At the top of a microwave oven's door, something must hold the 4 mm pivot pin, which points down into the cabinet's hinge so that the door can be lifted off. Take the pin's axis and the top face of the hinge plate as datum; that plate is 2 mm thick with a 4.2 mm hole. The door's steel panel, 0.6 mm thick, has its front face 5 mm before the axis, its top edge 5 mm below the datum face and its left edge 4 mm left of the axis. The door's plastic shell leaves room up to 4.5 mm above the datum face, 4.5 mm left of the axis and 15.5 mm before it, and a cover closes the door 7.6 mm behind the axis. The door's weight and a push on its handle put no more than 30 N sideways on the pin, and the plant builds 200,000 doors a year.

The load is small but the height is tight: bracket and pin head share 4.5 mm above the hinge. An angle of 2 mm DC01 fits. It lies 1 mm above the hinge plate, so the door's weight never rests here, and its top is 3 mm above the datum, which leaves 1.5 mm for a flat pin head.

The upright leg goes down in front of the door's panel and laps it by 12 mm over a width of about 43 mm, for spot welds. The pin sits in a 4.05 mm hole and its head is welded on top.

The bend starts 7 mm to the right of the axis, so the eye round the pin stays flat. The eye is 8.4 mm wide, which keeps it inside the shell's left wall. A progressive die makes the piece; it is then tumbled, and painted after welding.

CAD program (OpenSCAD, mm):

```openscad
/*
Upper bracket.

x runs to the right, y to the rear and z up from the floor under the oven. The pin's axis is at x = -162, y = -10,
and the top face of the hinge plate at z = 242.
*/

$fn = 96;
eps = 0.01;

LEFT = -169;
HINGE_T = 2;
RIM_Y = -2.4;
PIVOT = [-162, -10];
PIN_D = 4;
UPPER_HINGE_Z = 240;
HINGE_PLAY = 1;
UPPER_BRACKET_Z = UPPER_HINGE_Z + HINGE_T + HINGE_PLAY;  // the door rests on the lower hinge
BRACKET_X = LEFT + 2.8;
BRACKET_L = 54;
TRENCH_Y = -15;

z = UPPER_BRACKET_Z;
edge = RIM_Y - 0.4;
left = PIVOT[0] + 7;  // the bend starts clear of the pin's eye
right = BRACKET_X + BRACKET_L;
eye = PIVOT[0] - BRACKET_X;

function arc(centre, r, from, to, steps = $fn / 4) = [
    for (i = [0 : steps])
        let (a = from + (to - from) * i / steps)
        centre + r * [cos(a), sin(a)]
];

// strip folded down in front of the door's panel, whose front face is at TRENCH_Y; the inside radius is one thickness
module strip() {
    bend = [TRENCH_Y + HINGE_T, z - HINGE_T];

    translate([left, 0, 0])
        rotate([90, 0, 90])
            linear_extrude(right - left)
                polygon(concat(
                    [[edge, z]],
                    arc(bend, HINGE_T, 90, 180),
                    [[TRENCH_Y, z - 18], [TRENCH_Y - HINGE_T, z - 18]],
                    arc(bend, 2 * HINGE_T, 180, 90),
                    [[edge, z + HINGE_T]]
                ));
}

module pin_eye() {
    translate([PIVOT[0], (edge + PIVOT[1] - eye) / 2])
        offset(r = 2)
            offset(delta = -2)
                square([2 * eye, edge - PIVOT[1] + eye], center = true);
}

module neck() {
    translate([PIVOT[0], TRENCH_Y + HINGE_T])
        square([left - PIVOT[0] + eps, edge - TRENCH_Y - HINGE_T]);
}

module pin_hole() {
    translate(PIVOT)
        circle(d = PIN_D + 0.05);
}

union() {
    strip();
    translate([0, 0, z])
        linear_extrude(HINGE_T)
            difference() {
                union() {
                    neck();
                    pin_eye();
                }
                pin_hole();
            }
}
```
